Nine 24 V signals cross a robot tool changer in each of two identical modules; this is the module's shell. Datum: its front face and centreline, with heights from the changer's axis.

- Plate: top edge at 45; a well 21 mm wide from 32 up and 16.8 deep; a wider seat 4 deep, its nearer side 15.8 from the centreline; M2.5 threads at (±13, 38.5).
- Tool probes: five at height 43, four at 38, pitch 3.6. They meet contacts with 2.5 mm heads, 1 mm thick, on 1.5 mm knurled shanks.
- D-sub socket on top at 55.6, axis 7.9 deep: flange 30.8 x 12.5, rear shell 19.3 x 10.7 x 4.5, posts 25 mm apart in 4 x 6 mm brass inserts.
- Board: 17.8 mm wide, from 35.3 to 50.9, front at 7.1 deep; 2.2 mm notches in its sides let the cover's lower screws pass at (±7.2, 40.3).
- A cover closes the back at 13.5, with 1.7 mm tapping screws.

A cable can pull the plug sideways with 100 N. 2,400 a year.

Insulation, many small holes and 2,400 a year suit injection moulding. PBT-GF30 V0 is stiff and flame retardant.

The mould opens toward the back, with 0.5° of draft. Only the socket's deck on top needs a side core; it also carries the two brass inserts. Forces on the plug then go into metal threads, not plastic ones.

Below, a 20.6 mm trunk drops into the 21 mm well. Above the plate's edge the housing widens to 30.8 mm, enough for the socket. A 4 mm face plate forms the ears for the M2.5 screws, whose heads are sunk 2 mm.

The front wall is 3 mm thick. Contact heads lie flush in it, and 1.45 mm holes grip the 1.5 mm shanks. Inside, two pads support the board at 7.1 deep. Small pockets under the socket's flange keep the walls even.

The model, in CadQuery:

```python
"""Module housing. Drawn toward its back; a side core forms the deck for the socket and carries the two inserts."""

import math
import cadquery as cq

MODULE_W = 30.8
MODULE_BOTTOM = 33.5
MODULE_TOP = 55.6
MODULE_DEPTH = 15
MODULE_SHOULDER, SHOULDER_R, EAR_T = 45.4, 2, 4
FACE_W = 31.2  # the face plate stands a little proud of the housing's sides
TRUNK_W = 20.6
COVER_T = 1.5
DRAFT = 0.5
ROOM_W, ROOM_BOTTOM, ROOM_R, FRONT_WALL = 18.4, 34.8, 1, 3
HOUSING_BACK = COVER_T - MODULE_DEPTH
EAR_X = 13
EAR_Y = 38.5
EAR_BORE_D = 6.2
EAR_BORE_DEPTH = 2
EAR_HOLE_D = 2.8
CONTACT_PITCH = 3.6
CONTACT_ROWS = ((43, 5), (38, 4))
CONTACT_HEAD = 1
CONTACT_BORE_D, CONTACT_HOLE_D = 2.7, 1.45  # the knurled shank is pressed in
UPPER_SCREW, LOWER_SCREW, COVER_PILOT_D = (12.5, 47.8), (7.2, 40.3), 1.35
COVER_HOLE_D = 1.9
PAD_D = 3.4
CORING_W, CORING_L, CORING_DEPTH, CORING_Z = 3.4, 2, 5, -3  # keeps the walls even
DSUB_Z = -7.9
POST_PITCH = 25
DSUB_SLANT = 10
DSUB_CORNER = 2.4
DSUB_REAR_W, DSUB_REAR_H, DSUB_REAR_L, DSUB_REAR_CORNER = 19.3, 10.7, 4.5, 3.5  # the standard's rear shell
DSUB_PLAY = 0.25
INSERT_D = 4
INSERT_L = 6
INSERT_WAIST_D, INSERT_WAIST_L = 3.6, 1.5
BOARD_T = 1.6
BOARD_FRONT = DSUB_Z + BOARD_T / 2
SIDES = (-1, 1)
EARS = [(s * EAR_X, EAR_Y) for s in SIDES]
CONTACTS = [((k - (n - 1) / 2) * CONTACT_PITCH, y) for y, n in CONTACT_ROWS for k in range(n)]
UPPER_SCREWS = [(s * UPPER_SCREW[0], UPPER_SCREW[1]) for s in SIDES]
LOWER_SCREWS = [(s * LOWER_SCREW[0], LOWER_SCREW[1]) for s in SIDES]
POSTS = [(s * POST_PITCH / 2, 0) for s in SIDES]
MODULE_DECK = cq.Plane(origin=(0, MODULE_TOP, DSUB_Z), xDir=(1, 0, 0), normal=(0, 1, 0))


def module_outline(top):
    """A module from behind: the trunk lies in the plate's well, the shoulders over the plate's top edge."""
    w, t = MODULE_W / 2, TRUNK_W / 2
    r, c = SHOULDER_R, ROOM_R / 2
    return (
        cq.Workplane("XY")
        .moveTo(r - t, MODULE_BOTTOM)
        .lineTo(t - r, MODULE_BOTTOM)
        .tangentArcPoint((t, MODULE_BOTTOM + r), relative=False)
        .lineTo(t, MODULE_SHOULDER - c)
        .tangentArcPoint((t + c, MODULE_SHOULDER), relative=False)
        .lineTo(w - r, MODULE_SHOULDER)
        .tangentArcPoint((w, MODULE_SHOULDER + r), relative=False)
        .lineTo(w, top)
        .lineTo(-w, top)
        .lineTo(-w, MODULE_SHOULDER + r)
        .tangentArcPoint((r - w, MODULE_SHOULDER), relative=False)
        .lineTo(-t - c, MODULE_SHOULDER)
        .tangentArcPoint((-t, MODULE_SHOULDER - c), relative=False)
        .lineTo(-t, MODULE_BOTTOM + r)
        .tangentArcPoint((r - t, MODULE_BOTTOM), relative=False)
        .close()
    )


def deck_cores():
    """The coring under the socket's flange, and the pocket for its rear shell, which slides in from the back."""
    slant, corner = math.radians(DSUB_SLANT), DSUB_REAR_CORNER + DSUB_PLAY
    front, length = DSUB_REAR_H / 2 + DSUB_PLAY, MODULE_DEPTH - COVER_T
    narrow = DSUB_REAR_W / 2 + DSUB_PLAY + corner * (1 / math.tan(math.pi / 4 - slant / 2) - 1) - 2 * front * math.tan(slant)
    wide = narrow + length * math.tan(slant)
    pocket = (
        cq.Sketch()
        .polygon([(-narrow, -front), (narrow, -front), (wide, length - front), (-wide, length - front), (-narrow, -front)])
        .vertices("<Y")
        .fillet(DSUB_CORNER)
    )
    coring = (
        cq.Sketch()
        .push([(x, DSUB_Z - CORING_Z) for x, _ in POSTS])
        .rect(CORING_W, CORING_L)
        .reset()
        .vertices()
        .fillet(ROOM_R / 2)
    )
    return (
        cq.Workplane(MODULE_DECK)
        .placeSketch(pocket)
        .extrude(-DSUB_REAR_L - DSUB_PLAY, taper=DRAFT)
        .union(cq.Workplane(MODULE_DECK).placeSketch(coring).extrude(-CORING_DEPTH, taper=2 * DRAFT))
    )


def insert_outsides():
    """Two knurled bands with a waist between them; the knurls are left plain"""
    outer, waist, band = INSERT_D / 2, INSERT_WAIST_D / 2, (INSERT_L - INSERT_WAIST_L) / 2
    return (
        cq.Workplane("XY", origin=(POST_PITCH / 2, MODULE_TOP, DSUB_Z))
        .polyline([(0, 0), (outer, 0), (outer, -band), (waist, -band), (waist, band - INSERT_L), (outer, band - INSERT_L),
                   (outer, -INSERT_L), (0, -INSERT_L)])
        .close()
        .revolve(360, (0, 0, 0), (0, 1, 0))
        .mirror("YZ", union=True)
    )


face_plate = (
    cq.Workplane("XY")
    .moveTo(0, (MODULE_BOTTOM + MODULE_TOP + 1) / 2)
    .rect(FACE_W, MODULE_TOP + 1 - MODULE_BOTTOM)
    .extrude(-EAR_T, taper=DRAFT)
)
housing = module_outline(MODULE_TOP + 1).extrude(HOUSING_BACK, taper=DRAFT).union(face_plate)

# Room for board and socket, with two pads under the board
room = (
    cq.Workplane("XY", origin=(0, (ROOM_BOTTOM + MODULE_TOP + 3) / 2, HOUSING_BACK))
    .placeSketch(cq.Sketch().rect(ROOM_W, MODULE_TOP + 3 - ROOM_BOTTOM).vertices().fillet(ROOM_R))
    .extrude(-HOUSING_BACK - FRONT_WALL, taper=DRAFT)
)
pads = (
    cq.Workplane("XY", origin=(0, 0, -FRONT_WALL))
    .pushPoints([(s * (LOWER_SCREW[0] + PAD_D / 8), LOWER_SCREW[1]) for s in SIDES])
    .slot2D(PAD_D / 4 + PAD_D, PAD_D)
    .extrude(BOARD_FRONT + FRONT_WALL, taper=DRAFT)
)
above_deck = cq.Workplane(MODULE_DECK).rect(2 * MODULE_W, 2 * MODULE_W).extrude(5)
housing = housing.cut(room).union(pads).cut(above_deck)

housing = (
    housing
    .pushPoints(CONTACTS)
    .cboreHole(CONTACT_HOLE_D, CONTACT_BORE_D, CONTACT_HEAD, FRONT_WALL)
    .pushPoints(EARS)
    .cboreHole(EAR_HOLE_D, EAR_BORE_D, EAR_BORE_DEPTH, EAR_T)
    .pushPoints(UPPER_SCREWS + LOWER_SCREWS)
    .hole(COVER_PILOT_D)
)
cover_holes = (
    cq.Workplane("XY", origin=(0, 0, HOUSING_BACK))
    .pushPoints(UPPER_SCREWS)
    .circle(COVER_HOLE_D / 2)
    .extrude(BOARD_FRONT - HOUSING_BACK)
)

result = housing.cut(cover_holes).cut(deck_cores()).cut(insert_outsides())
```
